- Top shell of a palm-sized toy quadcopter: covers the electronics and carries the brand's look, metallic green, faceted, with small triangles.
- Datum: z from the ground, origin midway between the rotors, nose toward −y; mm.
- Sits on a black frame at z 13.6, plan 38 × 56. Outside x = ±12.4 at the rear the frame rises to z 15; two 3.8 wide front arms also rise to z 15.
- Held by 1.4 × 5 screws from below, heads seated at z 11, at (±10.4, −21.4) and (±11.5, 18.4), where Ø3.4 cups start at z 11.8.
- Clears board parts up to z 17 and an antenna up to z 18.9 near the middle.
- Blade tips pass at z 23.5, within 19.5 of x, y = ±25.5.
- Openings: nose lens 3.8 wide to z 17.3; tail lens 10 wide to z 17.9, with ears behind the wall; switch lever in the left flank, y −3.8 to −1, z 15.6–16.6, above a 3.1 wide tongue of the frame that fills the notch from the seam up to z 15.4.
- 200,000 a year.

The metallic finish comes from paint, so the shell is moulded in ABS, which sprays well. The wall is 0.9. The top stops at z 20.4, 3 mm under the blade tips.

All the pattern is formed along the draw: two rows of triangles a side are dimples 0.3 deep, which leaves 0.6 of wall, and two further rows go right through as vents. Behind the sunk brow panel the inside drops by the same 0.4, so the wall stays 0.9 there. Outer edges are blended by 0.7.

Four Ø3 bosses reach down into the frame's cups, so they locate the shell as well as hold it. Their 1.1 pilots give the screws about two diameters of full thread.

The rim is notched over the arms, lenses and switch, and steps up over the frame's rear shoulders with 0.1 to 0.2 of play. Two small ribs stand behind the tail lens's ears and keep it from falling inward.

CAD program (build123d, mm):

```python
"""Canopy."""

import math
from functools import cache
from build123d import *

DRAFT = 1
PLAY = 0.2  # a side, between mouldings that only locate each other
ROTOR_SPACING = 51
FRONT_SWEEP, REAR_SWEEP = 36, 45  # of the arms, from the cross axis
LEAD_IN = 0.3
FLOOR_Z = 9.8
SEAM_Z = 13.6
TOP_Z = 20.4
NOSE_Y, TAIL_Y, WAIST_X = -30.1, 25.6, 10.1
BODY_PLAN = [(3, NOSE_Y), (18.2, -22.4), (19, -16.3), (WAIST_X, -11), (WAIST_X, 6.2), (11.1, 6.5), (18.9, 14), (18.6, 19.4), (6, TAIL_Y)]
FRAME_WALL, SHELL_WALL = 0.8, 0.9
BODY_EDGE = 0.7  # blend on the canopy's outer edges and the tray's corners
STEP_X = 12.4  # outside this the rear shoulders' seam rises to the top of the arms
ARM_Z, ARM_TOP, ARM_WIDTH, ARM_LENGTH, ARM_BEVEL = 11, 15, 3.8, 12.4, 0.8
CANOPY_DRAFT = 3
STRIP_X, CREASE_X, CREASE_Z, EAVE_X, EAVE_Z = 3, 6.2, 20.05, 9.7, 18.1
CROWN_FRONT, CROWN_REAR, TAIL_DROP = -8, 5, 1.2
BROW_Y, BROW_Z, BROW_X, BROW_DEPTH = -27.3, 17.9, 4.8, 0.4
BROW = [(0, NOSE_Y + 0.2, BROW_Z), (STRIP_X, NOSE_Y + 0.2, BROW_Z), (0, BROW_Y, TOP_Z)]
BROW_PANEL = [(2.7, 0.6), (4.3, 3.2)]  # across, and up the brow's slope
FLANK = [(10.3, -11.5, 17.4), (7.4, -27.7, 17.4), (9.6, -11.5, 18.6)]
CHEEK = [(STRIP_X, NOSE_Y + 0.2, BROW_Z), (BROW_X, BROW_Y, 20.3), (7.6, -27.7, 17.3)]
STRIP = [
    [(0, BROW_Y, TOP_Z), (STRIP_X, BROW_Y, TOP_Z), (0, CROWN_REAR, TOP_Z)],
    [(0, CROWN_REAR, TOP_Z), (STRIP_X, CROWN_REAR, TOP_Z), (0, TAIL_Y, TOP_Z - TAIL_DROP)],
]
BEVELS = [
    [(STRIP_X, CROWN_REAR, TOP_Z), (STRIP_X, BROW_Y, TOP_Z), (CREASE_X, CROWN_REAR, CREASE_Z)],
    [(STRIP_X, CROWN_REAR, TOP_Z), (CREASE_X, CROWN_REAR, CREASE_Z), (STRIP_X, TAIL_Y, TOP_Z - TAIL_DROP)],
    [(CREASE_X, CROWN_REAR, CREASE_Z), (CREASE_X, CROWN_FRONT, CREASE_Z), (EAVE_X, CROWN_REAR, EAVE_Z)],
    [(CREASE_X, CROWN_REAR, CREASE_Z), (EAVE_X, CROWN_REAR, EAVE_Z), (CREASE_X, TAIL_Y, CREASE_Z - TAIL_DROP)],
    [(CREASE_X, CROWN_FRONT, CREASE_Z), (EAVE_X, CROWN_FRONT, EAVE_Z), (BROW_X, BROW_Y, 20.2)],
]
FRONT_SHOULDER = [[(EAVE_X, -12, 17.6), (19, -16.3, 15.9), (7.4, -27.7, 17.3)]]
FRONT_CAP = [[(14, -18, 17.3), (19, -16.3, 16.3), (18.2, -22.4, 16.3)], [(14.4, -17, 16.7), (12.6, -25, 16.7), (14.9, -17, 17.3)], [(14, -13.6, 16.2), (19, -16.6, 15.9), (14, -16.8, 17.3)]]
REAR_SHOULDER = [[(EAVE_X, 8, 18), (EAVE_X, 22, 17.4), (18.7, 16.5, 16.4)], [(11.1, 6.5, 17.2), (18.9, 14, 15.8), (10.2, 7.2, 18)], [(18.6, 19.4, 15.9), (8, 24.6, 17), (17.6, 18.6, 16.5)]]
DIMPLE_ROWS, VENT_ROWS = (3.7, 5.25), (6.9, 8.3)
PATTERN_PITCH, PATTERN_REAR, PATTERN_COUNT = 2.8, 22.6, 18
TRIANGLE_BASE, TRIANGLE_HEIGHT, DIMPLE_DEPTH = 1.8, 1.15, 0.3
NOSE_LENS_WIDTH = 3.8
NOSE_LENS_TOP = 17.3
LENS_WALL = 1
LENS_PLAY = 0.15
TAIL_LENS_WIDTH, TAIL_LENS_TOP, TAIL_LENS_Y = 10, 17.9, TAIL_Y - 0.25
EAR_X = 4.9
EAR_Z = 15.9
BOARD_Z = 14.6
BOARD_THICKNESS = 0.8
BOARD_TOP = BOARD_Z + BOARD_THICKNESS
SWITCH_Y = -2.4
SWITCH_TRAVEL = 1.5
LEVER_WIDTH = 1.3
LEVER_Z = 0.7
SWITCH_SLOT = LEVER_WIDTH + SWITCH_TRAVEL + 2 * LEAD_IN
SCREW_LENGTH = 5
PILOT_D = 1.1
BOSS_D = 3
SHELL_SCREWS = [(side * x, y) for x, y in ((10.4, -21.4), (11.5, 18.4)) for side in (1, -1)]
SHELL_BOSS_Z, SHELL_PILOT_TOP = ARM_Z + FRAME_WALL, ARM_Z + SCREW_LENGTH + 0.5
ROTORS = [("front left", 1, -1, -FRONT_SWEEP, -1), ("front right", -1, -1, 180 + FRONT_SWEEP, 1), ("rear right", -1, 1, 180 - REAR_SWEEP, -1), ("rear left", 1, 1, REAR_SWEEP, 1)]
PODS = [Location((sx * ROTOR_SPACING / 2, sy * ROTOR_SPACING / 2, 0), (0, 0, heading)) for _, sx, sy, heading, _ in ROTORS]
ON_FLOOR = (Align.CENTER, Align.CENTER, Align.MIN)


def lean(height, angle=DRAFT):
    return abs(height) * math.tan(math.radians(angle))


def both_sides(half):
    """A whole outline, anticlockwise, from its +x half."""
    return [*half, *[(-x, y) for x, y in reversed(half)]]


def inset(outline, by):
    """An anticlockwise outline moved inward, with mitred corners."""
    moved = []
    for before, corner, after in zip(outline[-1:] + outline[:-1], outline, outline[1:] + outline[:1]):
        a, b = [(Vector(q) - Vector(p)).normalized() for p, q in ((before, corner), (corner, after))]
        way = Vector(-a.Y - b.Y, a.X + b.X) / (1 + a.dot(b))
        moved.append((corner[0] + by * way.X, corner[1] + by * way.Y))
    return moved


def drafted(outline, z0, z1, angle=DRAFT):
    """The outline at z0, drawn out to z1 and narrowing by the draft angle."""
    with BuildPart() as prism:
        for z, points in ((z0, outline), (z1, inset(outline, lean(z1 - z0, angle)))):
            with BuildSketch(Plane.XY.offset(z)):
                Polygon(*points, align=None)
        loft(ruled=True)
    return prism.part


def turned(profile):
    """A solid of revolution about z from (radius, z) corners."""
    with BuildPart() as solid:
        with BuildSketch(Plane.XZ):
            Polygon(*profile, align=None)
        revolve(axis=Axis.Z)
    return solid.part


def slab(profile, width):
    """A plate about the xz plane from (x, z) corners."""
    with BuildPart() as plate:
        with BuildSketch(Plane.XZ):
            Polygon(*profile, align=None)
        extrude(amount=width / 2, both=True)
    return plate.part


def facet(corners, side=1):
    """The plane through three corners, facing up."""
    a, b, c = [Vector(side * x, y, z) for x, y, z in corners]
    normal = (b - a).cross(c - a)
    return Plane(a, z_dir=normal if normal.Z > 0 else -normal)


def roofed(x0, x1, y0, y1, planes):
    """A block over that rectangle, cut down to the planes."""
    with BuildPart() as block:
        with Locations((min(x0, x1), y0, FLOOR_Z)):
            Box(abs(x1 - x0), y1 - y0, TOP_Z, align=Align.MIN)
        for plane in planes:
            split(bisect_by=plane, keep=Keep.BOTTOM)
    return block.part


def arm_bar(half_width, z0, z1, bevel, start, end):
    """A bar along an arm, from start to end inward of the pod's axis, with drafted sides and bevelled top edges."""
    top = half_width - lean(z1 - bevel - z0)
    with BuildPart() as bar:
        with BuildSketch(Plane.YZ.offset(-end)):
            Polygon(*both_sides([(half_width, z0), (top, z1 - bevel), (top - bevel, z1)]), align=None)
        extrude(amount=end - start)
    return bar.part


def rear_steps(play=0):
    """Where the frame's wall stands above the seam."""
    with BuildPart() as steps:
        with Locations(*[(side * (STEP_X + 5), TAIL_Y / 2, SEAM_Z) for side in (1, -1)]):
            Box(10 + 2 * play, TAIL_Y, ARM_TOP - SEAM_Z + play / 2, align=ON_FLOOR)
    return steps.part


def end_opening(y, width, z0, z1, depth):
    """A notch through the wall at the nose or the tail, from outside to that depth."""
    with BuildPart() as notch:
        with Locations((0, y, z0)):
            Box(width, 2 * depth, z1 - z0, align=ON_FLOOR)
    return notch.part


def switch_slot(width, top):
    """A notch in the left flank, from the seam up, where the switch's lever comes out."""
    with BuildPart() as slot:
        with Locations((WAIST_X, SWITCH_Y, SEAM_Z)):
            Box(3, width, top - SEAM_Z, align=ON_FLOOR)
    return slot.part


def spine_planes(below):
    """The spine's facets, moved inward. For the room inside, the brow's facet goes deeper by BROW_DEPTH, which keeps the full wall behind its sunk panel."""
    planes = [*map(facet, STRIP), *[facet(corners, side) for corners in (*BEVELS, FLANK, CHEEK) for side in (1, -1)]]
    return [*[plane.offset(-below) for plane in planes], facet(BROW).offset(-below - (BROW_DEPTH if below == SHELL_WALL else 0))]


@cache
def canopy_body(wall=0):
    """The canopy as a solid, or with wall the room inside it."""
    outline = inset(both_sides(BODY_PLAN), lean(SEAM_Z - ARM_Z) + wall)
    with BuildPart() as body:
        add(roofed(-12, 12, NOSE_Y - 1, TAIL_Y + 1, spine_planes(wall)))
        for side in (1, -1):
            for facets, x0, y0, y1 in ((FRONT_SHOULDER, 4, NOSE_Y - 1, CROWN_FRONT), (FRONT_CAP, 11, -26, -12), (REAR_SHOULDER, 7, CROWN_REAR, TAIL_Y + 1)):
                add(roofed(side * x0, side * 20, y0, y1, [facet(corners, side).offset(-wall) for corners in facets]))
        add(drafted(outline, SEAM_Z, TOP_Z + 1, CANOPY_DRAFT), mode=Mode.INTERSECT)
    return body.part


def triangles(rows, first_row):
    """Prisms on staggered rows of triangles, which close in toward the nose as the spine narrows."""
    narrowing = (CREASE_X - BROW_X) / (CROWN_FRONT - BROW_Y)
    flank = facet(FLANK).offset(-SHELL_WALL / 2)
    with BuildPart() as prisms:
        with BuildSketch(Plane.XY.offset(BOARD_TOP + 0.5)):
            for row, x0 in enumerate(rows, first_row):
                for k in range(PATTERN_COUNT):
                    y = PATTERN_REAR - PATTERN_PITCH * (k + row % 2 / 2)
                    x = x0 - narrowing * max(CROWN_FRONT - y, 0)
                    if y > BROW_Y + 2 and flank.to_local_coords(Vector(x + TRIANGLE_HEIGHT / 2, y, EAVE_Z)).Z < 0:
                        for side in (1, -1):
                            base, tip = side * (x - TRIANGLE_HEIGHT / 2), side * (x + TRIANGLE_HEIGHT / 2)
                            Polygon((base, y + side * TRIANGLE_BASE / 2), (base, y - side * TRIANGLE_BASE / 2), (tip, y), align=None)
        extrude(amount=TOP_Z - BOARD_TOP)
    return prisms.part


@cache
def canopy_skin():
    """The solid canopy with its blended edges, its dimples and the sunk panel in its brow."""
    with BuildPart() as dimples:
        add(triangles(DIMPLE_ROWS, 0))
        add(roofed(-12, 12, NOSE_Y - 1, TAIL_Y + 1, spine_planes(DIMPLE_DEPTH)), mode=Mode.SUBTRACT)
    with BuildPart() as panel:
        with BuildSketch(Plane(BROW[0], x_dir=(1, 0, 0), z_dir=facet(BROW).z_dir)):
            Polygon(*both_sides(BROW_PANEL), align=None)
        extrude(amount=-BROW_DEPTH, taper=45)
    with BuildPart() as skin:
        add(canopy_body(BODY_EDGE))
        offset(amount=BODY_EDGE, kind=Kind.ARC)
        split(bisect_by=Plane.XY.offset(SEAM_Z), keep=Keep.TOP)
        add(dimples.part, mode=Mode.SUBTRACT)
        add(panel.part, mode=Mode.SUBTRACT)
    return skin.part


def rim_steps():
    """Where the canopy's rim rises over the frame's rear steps and its front arms."""
    with BuildPart() as steps:
        add(rear_steps(PLAY))
        with Locations(*PODS[:2]):
            add(arm_bar(ARM_WIDTH / 2 + PLAY, ARM_Z, ARM_TOP + PLAY / 2, ARM_BEVEL, 2, ARM_LENGTH + PLAY))
    return steps.part


@cache
def make_canopy():
    """The green shell: a patterned spine between four shoulders."""
    with BuildPart() as canopy:
        add(canopy_skin())
        add(canopy_body(SHELL_WALL), mode=Mode.SUBTRACT)
        add(triangles(VENT_ROWS, 2), mode=Mode.SUBTRACT)
        # the rim clears the frame, both lenses and the switch's lever
        add(rim_steps(), mode=Mode.SUBTRACT)
        add(end_opening(NOSE_Y, NOSE_LENS_WIDTH + 2 * LENS_PLAY, SEAM_Z, NOSE_LENS_TOP + LENS_PLAY, 2), mode=Mode.SUBTRACT)
        add(end_opening(TAIL_Y, TAIL_LENS_WIDTH + 2 * LENS_PLAY, SEAM_Z, TAIL_LENS_TOP + LENS_PLAY, 1.4), mode=Mode.SUBTRACT)
        add(switch_slot(SWITCH_SLOT, BOARD_TOP + 2 * LEVER_Z + 0.1), mode=Mode.SUBTRACT)
        # two ribs behind the tail lens's ears, each with a lead-in
        face, root = TAIL_LENS_Y - 2 * LENS_WALL - 0.1, TAIL_LENS_TOP + 0.8
        with Locations(*[Location((side * (EAR_X - 0.3), 0, 0), (0, 0, 90)) for side in (1, -1)]):
            add(slab([(face - 1.8, root), (face - 1.2, EAR_Z + 0.2), (face - 0.4, EAR_Z + 0.2), (face, EAR_Z + 0.6), (face, root)], SHELL_WALL))
        # screw bosses; each pilot ends in a cone over the screw's point
        with Locations(*[(x, y, 0) for x, y in SHELL_SCREWS]):
            r, pilot, root = BOSS_D / 2, PILOT_D / 2, SHELL_PILOT_TOP + 0.2
            add(turned([(0, SHELL_BOSS_Z), (r, SHELL_BOSS_Z), (r + lean(root - SHELL_BOSS_Z), root), (0, root)]))
            add(turned([(0, SHELL_BOSS_Z), (pilot + 0.2, SHELL_BOSS_Z), (pilot, SHELL_BOSS_Z + LEAD_IN), (pilot, SHELL_PILOT_TOP - 0.5), (0.2, SHELL_PILOT_TOP), (0, SHELL_PILOT_TOP)]), mode=Mode.SUBTRACT)
    return canopy.part


result = make_canopy()
```
